The output face of a robot joint passes 43 N m from the gear to the next link and closes the grease space. Take the gear's top face as zero, with plus outward.

- Gear: 60 mm outside diameter to centre on. An O-ring, 46 mm inside and 1 mm thick, lies in its top face. Twenty M3 threads on a 54 mm circle begin at −6.5 mm. Moving gear parts end at −0.5 mm.
- Next link: centres on a 45 mm land, 3 mm high, and lies flat round it. It uses sixteen of the twenty screw places. The other four screws must hold this part when the link is off.
- Shaft bearing: 16 mm outside, from −0.7 to 4.3 mm. A wave spring and a bonded sensor holder, 15.96 mm across, follow it up to 7.5 mm.

The payload also tilts the face with 22 N m. Build rate: 1,000 a year.

Torque, centring and sealing meet in one disc, turned from 6061-T6 bar. The gear side is finished in one chucking, so the gear pilot and the bearing seat share an axis.

A skirt 2.5 mm deep, bored 60.02 mm, centres on the gear. The screwed ring is 6 mm thick and 63 mm outside. At the link's face, sixteen M3 screws share the torque: 43/0.027/16 = 100 N each, carried by friction.

Four places have counterbores, 6.2 mm wide and 4 mm deep. They bury the 3 mm heads, so the link lies flat.

The bearing seat is 16.01 mm, so the outer ring can slide under its spring. It runs 7 mm deep to a 1.5 mm roof, on which the sensor holder is bonded. A relief of 0.5 mm inside a 45 mm diameter adds room over the gear and leaves the O-ring a flat face. The outer side has the 45 mm land with a dish 2 mm deep.

The model, in CadQuery:

```python
"""Output flange."""

import math
import cadquery as cq

Z_FLANGE = 79.5
Z_FACE = 85.5
Z_TOP = 88.5
EDGE = 0.3  # broken edges and seams
LEAD = 0.5  # lead-in chamfers
CLOSE = 0.02  # play of the pilot on the gear: H6 on h6
FLOAT = 0.01  # play of a ball bearing's outer ring in its seat: G6
M3_CLEAR = 3.4
FLANGE_D = 63
SKIRT_H = 2.5
LAND_D = 45
DISH_D = 41
DISH_DEPTH = 2
BOSS_D = 20
BOSS_CONE = 82  # included angle of the boss's flank
OUTPUT_PCD = 54
OUTPUT_HOLES = 20
FLANGE_SCREWS = 4
FLANGE_CBORE_D = 6.2
FLANGE_CBORE = 4
HOLE_EDGE = 0.15
DISH_BLEND = 0.75
GREASE_ROOM_D = 45
GREASE_ROOM = 0.5
GEAR_PILOT_D = 60
FRONT_BEARING = (8, 16, 5, 10.6)  # 688
Z_FLANGE_ROOF = 87


def outline(origin, *corners):
    """A turned outline as (diameter, z) about the piece's origin, from corners (diameter, height) or (diameter, height, chamfer)."""
    points = []
    for k, (d, z, *chamfered) in enumerate(corners):
        for other in (corners[k - 1], corners[(k + 1) % len(corners)]) if chamfered else ():
            share = chamfered[0] / math.hypot((other[0] - d) / 2, other[1] - z)
            points.append((d + (other[0] - d) * share, z + (other[1] - z) * share - origin))
        if not chamfered:
            points.append((d, z - origin))
    return points


def half_section(points):
    """The sketch that is revolved about z."""
    return cq.Workplane("XZ").polyline([(d / 2, z) for d, z in points]).close()


FRONT_SEAT_D = FRONT_BEARING[1] + FLOAT
FLANGE_OUTLINE = outline(
    Z_FLANGE,
    (0, Z_TOP), (LAND_D, Z_TOP, LEAD), (LAND_D, Z_FACE), (FLANGE_D, Z_FACE, EDGE), (FLANGE_D, Z_FLANGE - SKIRT_H, EDGE),
    (GEAR_PILOT_D + CLOSE, Z_FLANGE - SKIRT_H, EDGE), (GEAR_PILOT_D + CLOSE, Z_FLANGE), (GREASE_ROOM_D, Z_FLANGE),
    (GREASE_ROOM_D - 2 * GREASE_ROOM, Z_FLANGE + GREASE_ROOM), (FRONT_SEAT_D, Z_FLANGE + GREASE_ROOM, EDGE), (FRONT_SEAT_D, Z_FLANGE_ROOF), (0, Z_FLANGE_ROOF))
BOSS_FOOT_D = BOSS_D + 2 * DISH_DEPTH * math.tan(math.radians(BOSS_CONE / 2))
DISH_FLOOR_D = DISH_D - 2 * DISH_DEPTH

dish = (
    half_section(outline(Z_FLANGE, (BOSS_D, Z_TOP), (BOSS_FOOT_D, Z_TOP - DISH_DEPTH), (DISH_FLOOR_D, Z_TOP - DISH_DEPTH), (DISH_D, Z_TOP)))
    .revolve(360, (0, 0, 0), (0, 1, 0))
    .faces("<Z").edges().fillet(DISH_BLEND)
)

face = cq.Workplane("XY", origin=(0, 0, Z_FACE - Z_FLANGE))
flange = (
    half_section(FLANGE_OUTLINE)
    .revolve(360, (0, 0, 0), (0, 1, 0))
    .cut(dish)
    .copyWorkplane(face)
    .polarArray(OUTPUT_PCD / 2, 0, 360, OUTPUT_HOLES)
    .cskHole(M3_CLEAR, M3_CLEAR + 2 * HOLE_EDGE, 90)
    .copyWorkplane(face)
    .polarArray(OUTPUT_PCD / 2, 0, 360, FLANGE_SCREWS)
    .cskHole(FLANGE_CBORE_D, FLANGE_CBORE_D + 2 * HOLE_EDGE, 90, FLANGE_CBORE)
)

result = flange
```
